To tilt a camera in its fork, a small motor drives this last gear through an idler of module 0.5, 3.5 mm wide. The swing must turn 2.67 times slower than the motor's 15-tooth pinion. The gear sits on a stainless pivot with a Ø7 tail and a Ø14 flange, and is part of a slip clutch that protects the motor from knocks: a Ø14 steel plate keyed to flats on the tail, a disc spring and a nut, 2.75 mm high together, clamp it against the flange with 260 N, and it must slip at about 0.55 N m. From the flange to the cover there are 4.1 mm within Ø18, and 3.3 mm outside it. The space is greased and dry, and 40 gears a year are wanted.

The ratio asks for 40 teeth, which at module 0.5 makes a Ø20 pitch circle. I turn the blank from free-cutting brass and hob the teeth. Brass also runs well between the clutch's steel faces.

Height is the difficulty. A plain gear 3 mm thick with the 2.75 mm clutch on top would need 5.75 mm, and there are 4.1. So I sink the clutch into the gear: a Ø14.4 recess, 2.2 mm deep, leaves a web of 0.8 mm between the steel faces. Gear and clutch are then 3.55 mm high, and the teeth keep their full 3 mm width.

Two faces × 260 N × 5.4 mm × 0.2 give 0.56 N m of slip torque. That puts 56 N on a tooth, or about 96 MPa at its root. Between the recess and the tooth roots 2.2 mm of rim remain. The bore is Ø7.05, so the gear can turn on the tail when it slips.

The part in CadQuery (millimetres):

```python
"""Swing gear."""

import math
import cadquery as cq


def polar(radius, degrees):
    return radius * math.cos(math.radians(degrees)), radius * math.sin(math.radians(degrees))


SPUR_MODULE = 0.5
SPUR_W = 3
SPUR_BACKLASH = 0.05
GEAR_TEETH = 40
SWING_CLUTCH = dict(d=7, outside=14)  # 260 N
SWING_GEAR_WEB = 0.8


def half_tooth(radius, teeth, module, backlash):
    """Half the angle that a 20-degree involute tooth spans at this radius."""
    involute = lambda a: math.tan(a) - a
    base = module * teeth / 2 * math.cos(math.radians(20))
    return (math.pi / 2 - backlash / module) / teeth + involute(math.radians(20)) - involute(math.acos(min(base / radius, 1)))


def spur_teeth(teeth, width):
    """A spur gear with a tooth on +x."""
    pitch_r = SPUR_MODULE * teeth / 2
    radii = (pitch_r - 1.3 * SPUR_MODULE, pitch_r, pitch_r + SPUR_MODULE)
    flank = [polar(r, math.degrees(half_tooth(r, teeth, SPUR_MODULE, SPUR_BACKLASH))) for r in radii]
    other = [(x, -y) for x, y in flank]
    tooth = (
        cq.Workplane("XY")
        .moveTo(*flank[0])
        .threePointArc(flank[1], flank[2])
        .threePointArc((radii[2], 0), other[2])
        .threePointArc(other[1], other[0])
        .close()
        .extrude(width)
        .val()
    )
    ring = cq.Workplane("XY").polarArray(0, 0, 360, teeth).eachpoint(lambda loc: tooth.moved(loc))
    return cq.Workplane("XY").circle(pitch_r - 1.25 * SPUR_MODULE).extrude(width).union(ring)


result = (
    spur_teeth(GEAR_TEETH, SPUR_W)
    .faces(">Z")
    .workplane(origin=(0, 0, SPUR_W))
    .cboreHole(SWING_CLUTCH["d"] + 0.05, SWING_CLUTCH["outside"] + 0.4, SPUR_W - SWING_GEAR_WEB)
)
```
